- Top of a tabletop air pump's case, with its keys.
- Datum: centre of the seam; y to the back, z up.
- Base: 160 x 113 mm, with a tongue 1.2 mm thick and 1.5 mm high, 1.8 mm inside the edge. Screws come up at (±73, ±49.5), through pillars that meet the lid's bosses at z -3.
- Board: top face at z 0; screws at (-45, 8.5), (-11.5, 8.5), (27, 7.5), (-52, 47), (20, 47), (-10, -16.5).
- At the board's back edge: a slide switch at x -35.5 and a USB-C socket at x 2. Each needs an opening in the lid's back wall, 13 mm wide and 5.2 mm high from the seam.
- Keys at x -53.5, -36.5, -19.5 and 19.5, each at y 20 and -3, and at (36.5, 8.5). Under each, a switch tops out at z 5 and travels 0.25 mm.
- Keypad film, 131 x 57 x 0.25 mm, centred at y 6, with 0.35 mm domes.
- Displays: 13 x 11 mm at (-1, 17), 7 x 11 mm at (-1, -3.5). One filter, 19 x 38 x 0.5 mm, covers both, centred at (-1, 6.75) under the film.
- To be held down: a 24.4 mm motor, foam-wrapped to 31 mm (x 60.5, y -36 to -5, z -27), and an 18.6 mm cell (x -66, z -32.7). The pump's 27 mm head follows the motor and ends at y 22; it needs a stop there.
- 30,000 a year.

Nine separate buttons would be nine more parts to fit, so the keys are paddles in the lid itself, moulded in ABS. Each is 6 mm wide and 1.2 mm thick, and bends about a root 15 mm from the key's centre. With E of 2.2 GPa, 3EI/L³ gives 1.7 N/mm, so a stroke of 0.45 mm costs under 1 N in the paddle. The film over it adds about 3 N and a light switch 1 N, so a key takes about 5 N. That stroke is the switch's 0.25 mm and a 0.2 mm gap, which takes up the scatter of board and lid.

The film lies in a 0.4 mm recess. Round each key a 16 mm well goes 0.4 mm deeper, so that glue can't tie a paddle to the lid; a small pad rises to meet the dome.

The shell is 8.5 mm high with 3 mm walls. From its ceiling hang six bosses for the board, four for the case screws, and long ribs that press the motor's foam into place and stop 0.5 mm above the cell. A rebate round the rim takes the base's tongue.

CAD program (CadQuery, mm):

```python
"""Unit lid. The origin is on the table, 48.5 mm under the centre of the seam."""

import cadquery as cq

DRAFT = 1
FINE_DRAFT = 0.5
PLAY = 0.2  # a side, between mouldings
EDGE_R = 0.5
UNIT_L, UNIT_W, UNIT_R = 160, 113, 6
UNIT_LOW, UNIT_SEAM, UNIT_TOP = 2.5, 48.5, 57
UNIT_WALL, UNIT_EDGE_R, RIB_T = 3, 4, 1.6
FLOOR_Z, CEILING_Z = UNIT_LOW + UNIT_WALL, UNIT_TOP - UNIT_WALL
TONGUE_T, TONGUE_H = 1.2, 1.5
LID_GROOVES, GROOVE_W, GROOVE_DEPTH = (48, 41, -32, -39, -46), 1.2, 0.3
PANEL_L = 131
PANEL_W = 57
PANEL_Y = 6
PANEL_DEPTH = 0.4
KEY_ROWS, KEY_COLUMNS, TIMER_X = (20, -3), (-53.5, -36.5, -19.5), 19.5
KEYS = {"mirror": (KEY_COLUMNS[0], KEY_ROWS[0]), "mode": (KEY_COLUMNS[1], KEY_ROWS[0]), "massage": (KEY_COLUMNS[2], KEY_ROWS[0]),
        "start": (KEY_COLUMNS[0], KEY_ROWS[1]), "finish": (KEY_COLUMNS[1], KEY_ROWS[1]), "level": (KEY_COLUMNS[2], KEY_ROWS[1]),
        "minus": (TIMER_X, KEY_ROWS[0]), "plus": (TIMER_X, KEY_ROWS[1]), "power": (36.5, sum(KEY_ROWS) / 2)}
KEY_H = 0.35
KEY_FREE_D, KEY_PAD_D = 16, 3.5  # the film lies unglued over a shallow well round each key, and touches a pad on the paddle
PADDLE_W, PADDLE_L, PADDLE_T, PADDLE_SLOT, PIP_D = 6, 15, 1.2, 1.2, 2.5
PADDLE_TOP = UNIT_TOP - PANEL_DEPTH - 0.4  # under the overlay's glue, so that the film doesn't tie a paddle to the lid
SWITCH_H = 5
SWITCH_GAP = 0.2
PIP_Z = UNIT_SEAM + SWITCH_H + SWITCH_GAP
DISPLAY_X, WINDOW_H, WINDOW_R = -1, 11, 1
WINDOWS = ((17, 13), (-3.5, 7))  # place along y, and width
FILTER_L, FILTER_W, FILTER_T, FILTER_Y = 19, 38, 0.5, 6.75
PILLARS = [(x, y) for x in (-73, 73) for y in (-49.5, 49.5)]
PILLAR_TOP = UNIT_SEAM - 3
BOSS_D = 5.8
PILOT_D = 2.35
PILOT_END = UNIT_TOP - 1.5
TUBE_D = 5
BOARD_SCREWS = ((-45, 8.5), (-11.5, 8.5), (27, 7.5), (-52, 47), (20, 47), (-10, -16.5))
SWITCH_X, USB_X = -35.5, 2
NOTCH_W = 13
NOTCH_H = 5.2
PUMP = (60.5, -36, 21.5)
MOTOR_D = 24.4
MOTOR_L = 31
HEAD_L = 27
CRADLES = (7, 23)
CRADLE_D = 29.4
PUMP_STOP_L, CELL_STOP_L, STOP_GAP = 14, 8, 0.5
TAPE_T = 1
CELL_D = 18.6
CELL_RIBS = (-22, 22)
CELL = (-66, 0, FLOOR_Z + TAPE_T + CELL_D / 2)


def at(z, places=((0, 0),)):
    """A level workplane at a height, with places to draw at."""
    return cq.Workplane("XY", origin=(0, 0, z)).pushPoints(list(places))


def rounded_rectangle(length, width, radius):
    return cq.Sketch().rect(length, width).vertices().fillet(radius).reset()


def shell_form(inset=0):
    """The lid as a solid; with an inset, the room inside it."""
    plan = rounded_rectangle(UNIT_L - 2 * inset, UNIT_W - 2 * inset, UNIT_R - inset)
    form = at(UNIT_SEAM).placeSketch(plan).extrude(UNIT_TOP - UNIT_SEAM - inset, taper=DRAFT)
    return form.faces(">Z").edges().fillet(UNIT_EDGE_R - inset)


def back_notches(height):
    """Room in the back wall for the switch and the charging plug."""
    places = [(x, UNIT_W / 2) for x in (SWITCH_X, USB_X)]
    return at(UNIT_SEAM, places).rect(NOTCH_W, 3 * UNIT_WALL).extrude(height, taper=2 * DRAFT)


def paddle_plan(grow):
    """A key's paddle, which bends about its root at -y and so presses its switch."""
    side, end, r = PADDLE_W / 2 + grow, PADDLE_W / 2 + grow, EDGE_R + grow
    return (
        cq.Workplane("XY")
        .moveTo(-side, -PADDLE_L)
        .lineTo(side, -PADDLE_L)
        .lineTo(side, end - r)
        .tangentArcPoint((-r, r))
        .lineTo(r - side, end)
        .tangentArcPoint((-r, -r))
        .close()
        .val()
    )


def lid_outside():
    keys = list(KEYS.values())
    panel = at(UNIT_TOP, [(0, PANEL_Y)]).rect(PANEL_L + 0.6, PANEL_W + 0.6).extrude(-PANEL_DEPTH)
    display_filter = (
        at(UNIT_TOP - PANEL_DEPTH, [(DISPLAY_X, FILTER_Y)])
        .placeSketch(rounded_rectangle(FILTER_L + 0.4, FILTER_W + 0.4, 2))
        .extrude(-FILTER_T)
    )
    well_plan = cq.Sketch().push(keys).face(paddle_plan(PADDLE_SLOT)).circle(KEY_FREE_D / 2).clean().reset()
    wells = at(PADDLE_TOP).placeSketch(well_plan).extrude(UNIT_TOP - PADDLE_TOP)
    grooves = at(UNIT_TOP, [(0, y) for y in LID_GROOVES]).rect(UNIT_L, GROOVE_W).extrude(-GROOVE_DEPTH)
    return shell_form().cut(panel).cut(display_filter).cut(wells.solids()).cut(grooves)


lid = lid_outside().cut(shell_form(UNIT_WALL))

# the rebate for the base's tongue
inset = UNIT_WALL - TONGUE_T - PLAY
rebate = rounded_rectangle(UNIT_L - 2 * inset, UNIT_W - 2 * inset, UNIT_R - inset)
lid = lid.cut(at(UNIT_SEAM).placeSketch(rebate).extrude(TONGUE_H + PLAY))
lid = lid.cut(back_notches(NOTCH_H))

for places, foot in ((PILLARS, PILLAR_TOP), (BOARD_SCREWS, UNIT_SEAM)):
    lid = lid.union(at(CEILING_Z, places).circle(BOSS_D / 2).extrude(foot - CEILING_Z, taper=FINE_DRAFT))
    lid = lid.cut(at(foot, places).circle(PILOT_D / 2).extrude(PILOT_END - foot, taper=FINE_DRAFT))

# ribs that press the pump into its cradles
pump_x, pump_y, pump_z = PUMP
lid = lid.union(
    at(CEILING_Z, [(pump_x, pump_y + y) for y in CRADLES])
    .rect(MOTOR_D * 0.75, RIB_T)
    .extrude(pump_z + MOTOR_D / 2 - CEILING_Z, taper=FINE_DRAFT)
)
lid = lid.cut(cq.Workplane("XZ", origin=PUMP).circle(CRADLE_D / 2).extrude(-MOTOR_L))

# the stop in front of the pump's head
lid = lid.union(
    at(CEILING_Z, [(pump_x, pump_y + MOTOR_L + HEAD_L + STOP_GAP + PUMP_STOP_L / 2)])
    .rect(RIB_T, PUMP_STOP_L)
    .extrude(pump_z + TUBE_D - CEILING_Z, taper=FINE_DRAFT)
)

# crossed ribs that keep the cell in its cradles
for length, width in ((RIB_T, CELL_STOP_L), (3 * RIB_T, RIB_T)):
    lid = lid.union(
        at(CEILING_Z, [(CELL[0], y) for y in CELL_RIBS])
        .rect(length, width)
        .extrude(CELL[2] + CELL_D / 2 + STOP_GAP - CEILING_Z, taper=FINE_DRAFT)
    )

for y, width in WINDOWS:
    window = rounded_rectangle(width, WINDOW_H, WINDOW_R)
    lid = lid.cut(at(CEILING_Z, [(DISPLAY_X, y)]).placeSketch(window).extrude(UNIT_WALL))

# the keys' paddles, each with a pip over its switch and a pad under the film
keys, under = list(KEYS.values()), PADDLE_TOP - PADDLE_T
slots = cq.Sketch().push(keys).face(paddle_plan(PADDLE_SLOT)).reset()
paddles = cq.Sketch().push(keys).face(paddle_plan(0)).reset()
lid = lid.cut(at(CEILING_Z).placeSketch(slots).extrude(PADDLE_TOP - CEILING_Z))
lid = lid.union(at(under).placeSketch(paddles).extrude(PADDLE_T))
lid = lid.union(at(under, keys).circle(PIP_D / 2).extrude(PIP_Z - under))
lid = lid.union(at(PADDLE_TOP, keys).circle(KEY_PAD_D / 2).extrude(UNIT_TOP - PANEL_DEPTH + KEY_H - PADDLE_TOP))

result = lid
```
